- Fixed pin on which an idler gear turns, between a motor's pinion and a wheel's gear.
- Datum: the outer face of the plate that carries it.
- Plate: steel, 5 mm thick, with an 8 mm reamed hole at the idler's centre. It may be drilled and tapped around that hole.
- Bearing: needle cage 25 x 29 x 10 mm, whose needles run straight on the pin.
- Gear: 10 mm long over all, 29 mm bore, its first face 0.5 mm from the plate. The pin must keep it from coming off.
- The cover's inside lies 14.4 mm above the plate.
- Radial load 2.7 kN, peak 4.9 kN.
- Greased and closed in. 4,000 a year.

Needles running directly on the pin need a hard, ground race, so it is turned from 16MnCr5, case-hardened, and ground to 24.99 mm.

A spigot of 7.98 mm, 4.5 long, enters the plate's hole and sets the gear centres. Even with no help from friction, the peak load shears it at only 4,900 / 50 = 98 MPa. Three countersunk M4 screws on an 8 mm radius clamp the pin's broad foot to the plate. Their holes leave about 2.2 mm of metal inside the race.

The head is part of the pin: 34 mm across, it overlaps the gear's 29 mm bore by 2.5 mm a side. Its underside stands 10.7 mm above the plate, which leaves the gear 0.2 mm on that side. At 2.3 mm thick the head just takes the sunk screws, and its top ends at 13 mm, 1.4 mm under the cover.

The model, in FreeCAD:

```python
"""Idler stud. The needles' inner race. Its pilot sets the gear centres, three screws clamp it to the plate, and its head keeps the idler on"""

import FreeCAD as App
import Part
from FreeCAD import Vector

PLATE_T = 5
STUD_D = 25
STUD_SEAT, STUD_L, STUD_HEAD, STUD_SCREW_R = 8, 10.7, (34, 2.3), 8
CLEARANCE = {3: 3.4, 4: 4.5, 5: 5.5, 6: 6.6, 8: 9}
SUNK_HEAD = 2.24  # ISO 10642
EDGE = 0.5  # chamfers and lead-ins


def turned(outline):
    """A solid of revolution about Z from (radius, height) corners."""
    points = [Vector(x, 0, z) for x, z in outline]
    face = Part.Face(Part.makePolygon(points + points[:1]))
    return face.revolve(Vector(0, 0, 0), Vector(0, 0, 1), 360)


def sunk_hole(size, depth):
    """The cutter for a 90 degree countersunk hole, down from the origin."""
    hole, sink = CLEARANCE[size] / 2, SUNK_HEAD * size / 2
    return turned([(0, -depth), (hole, -depth), (hole, hole - sink), (sink, 0), (0, 0)])


STUD_PILOT, STUD_PILOT_H, STUD_JOURNAL, STUD_TOP = STUD_SEAT - 0.02, PLATE_T - EDGE, STUD_D - 0.01, STUD_L + STUD_HEAD[1]

pilot, r, head = STUD_PILOT / 2, STUD_JOURNAL / 2, STUD_HEAD[0] / 2
body = turned([(0, -STUD_PILOT_H), (pilot - EDGE, -STUD_PILOT_H), (pilot, EDGE - STUD_PILOT_H), (pilot, 0), (r - EDGE, 0), (r, EDGE), (r, STUD_L), (head, STUD_L), (head, STUD_TOP), (0, STUD_TOP)])

screw = sunk_hole(4, STUD_TOP + 1).translated(Vector(STUD_SCREW_R, 0, STUD_TOP))
screws = [screw.rotated(Vector(0, 0, 0), Vector(0, 0, 1), angle) for angle in (90, 210, 330)]

result = body.cut(screws)
Part.show(result)
```
